This part carries a 2.2 kg plug-in power module and slides on a shelf rail 14 mm wide and 4 high. From the rail's centreline (x, right), front edge (y, back) and underside (z, up), in mm: the circuit board hangs on nine M3 clinch standoffs, shank 4.2, in a right wall with outer face x 38.7, at y/z 218/15, 218/120, 144/15, 111/120, 21/22, 30/120, 220/76, 135/71 and 25/59. An M4 earth stud stands at x −28, y 228. A cover closes top, left and rear: undersurface z 129, left inner face x −39, rear left bend from y 241.5. M3 screw places lie at x 33.5 from above (y 11, 119, 227) and at z 6.5 from the left (y 30, 119, 227). Front panel and cover are also screwed through the right wall at z 24 and 96, y 7.5 and 236.5. Length is 245, hand pull 100 N, and 10,000 are needed a year.

One folded sheet can be floor, rail groove, right wall and the cover's seats, so I use 1 mm galvanised steel from a progressive die. Strength is no issue: 100 N along a wall 130 mm high is under 1 MPa.

The groove is folded into the floor, 15 mm wide and 5 deep inside, which leaves 0.5 mm each side of the rail and 1 mm above it. The left stays open so that the board can be screwed on from there. Only a skirt up to z 10 and an 11 mm top flange turn in to meet the cover.

A 1 mm sheet holds just two turns of M3, so the six places for cover screws get drawn collars, 2.1 mm deep in all. The four places in the right wall are countersunk instead, because there the thread lies in the neighbour. All bends have a 1 mm inner radius. The left rear corner is cut back to y 240.5, 1 mm clear of the cover's bend.

The part in CadQuery (millimetres):

```python
"""Chassis."""

import cadquery as cq

W, L, H = 80, 245, 130
T, R = 1, 1  # sheet, inner bend radius
PLAY = 0.3  # between the cover's folded edge and the right wall
LEFT, RIGHT = -W / 2, W / 2 - T - PLAY  # outer faces of the side walls
GROOVE_W, GROOVE_H = 16, 6  # rides on the shelf's rail, and keys the module
FLANGE, SKIRT = 11, 10  # the chassis's top flange; the folded edges of cover and floor
REAR = L - 1.5  # outer face of the rear wall
TOP_X, TOP_Y = 33.5, (11, 119, 227)  # fixing points in the top; the middle one is empty
LOW_Z, LOW_Y, SIDE_Z, SIDE_Y = 6.5, (30, 119, 227), (24, 96), (7.5, 236.5)  # screws in the walls
M3 = 3
CSK_D = 5.5
CSK_HOLE = 4.2
COLLAR_H = 1.1
EARTH_AT = (-28, 228)
M4 = 4
BOARD_Y = 236
BOARD_Z = 8
STANDOFF_D = 4.2
MOUNTS = [(18, 7), (18, 112), (92, 7), (125, 112), (215, 14), (206, 112), (16, 68), (101, 63), (211, 51)]
GROOVE_IN, GROOVE_OUT = (GROOVE_W - T) / 2, (GROOVE_W + T) / 2  # the two faces of the groove's walls
OUTER_LINE = [(LEFT + T, SKIRT), (LEFT + T, 0), (-GROOVE_IN, 0), (-GROOVE_IN, GROOVE_H - T), (GROOVE_IN, GROOVE_H - T),
              (GROOVE_IN, 0), (RIGHT, 0), (RIGHT, H - T), (RIGHT - FLANGE, H - T)]
INNER_LINE = [(LEFT + 2 * T, SKIRT), (LEFT + 2 * T, T), (-GROOVE_OUT, T), (-GROOVE_OUT, GROOVE_H), (GROOVE_OUT, GROOVE_H),
              (GROOVE_OUT, T), (RIGHT - T, T), (RIGHT - T, H - 2 * T), (RIGHT - FLANGE, H - 2 * T)]
CORNER_Y = REAR - T - R - 1  # the left corners are cut back to here, clear of the rear wall's bend
TOP_SCREWS = [(TOP_X, y) for y in TOP_Y]
LOW_SCREWS = [(y, LOW_Z) for y in LOW_Y]
RIGHT_SCREWS, REAR_SCREWS = ([(y, z) for z in SIDE_Z] for y in SIDE_Y)
STANDOFFS = [(BOARD_Y - u, BOARD_Z + v) for u, v in MOUNTS]


def bends(*heights):
    """Picks the bend edges at these heights, without the free edge of the top flange."""
    return lambda e: (
        any(abs(e.Center().z - z) < 0.01 for z in heights)
        and abs(e.Center().x - (RIGHT - FLANGE)) > 0.01
    )


def collars(body, places, depth):
    """Drawn and tapped M3 collars in the sheet that lies under the screw places."""
    body = body.union(places.circle((M3 + T) / 2).extrude(depth))
    return body.cut(places.circle(M3 / 2).extrude(depth))


# Folded sheet, with the outside and then the inside of each bend rounded
chassis = cq.Workplane("XZ").polyline(OUTER_LINE + INNER_LINE[::-1]).close().extrude(-L)
chassis = chassis.edges("|Y").filter(bends(0, GROOVE_H, H - T)).fillet(R + T)
chassis = chassis.edges("|Y").filter(bends(T, GROOVE_H - T, H - 2 * T)).fillet(R)

corner = cq.Workplane("XY", origin=(LEFT, CORNER_Y, -1)).box(2 * T + R + 1, L, H + 2, centered=False)
chassis = chassis.cut(corner)

# Earth hole in the floor
floor = cq.Workplane("XY", origin=(0, 0, T))
chassis = chassis.copyWorkplane(floor).pushPoints([EARTH_AT]).hole(M4, T)

# Standoff holes and countersinks in the right wall
right_wall = cq.Workplane("YZ", origin=(RIGHT, 0, 0))
chassis = chassis.copyWorkplane(right_wall).pushPoints(STANDOFFS).hole(STANDOFF_D, T)
chassis = (
    chassis.copyWorkplane(right_wall)
    .pushPoints(RIGHT_SCREWS + REAR_SCREWS)
    .cskHole(CSK_HOLE, CSK_D, 90, T)
)

# Collars in the top flange and the left skirt
top = cq.Workplane("XY", origin=(0, 0, H - T)).pushPoints(TOP_SCREWS)
skirt = cq.Workplane("YZ", origin=(LEFT + T, 0, 0)).pushPoints(LOW_SCREWS)
chassis = collars(chassis, top, -(T + COLLAR_H))
chassis = collars(chassis, skirt, T + COLLAR_H)

result = chassis
```
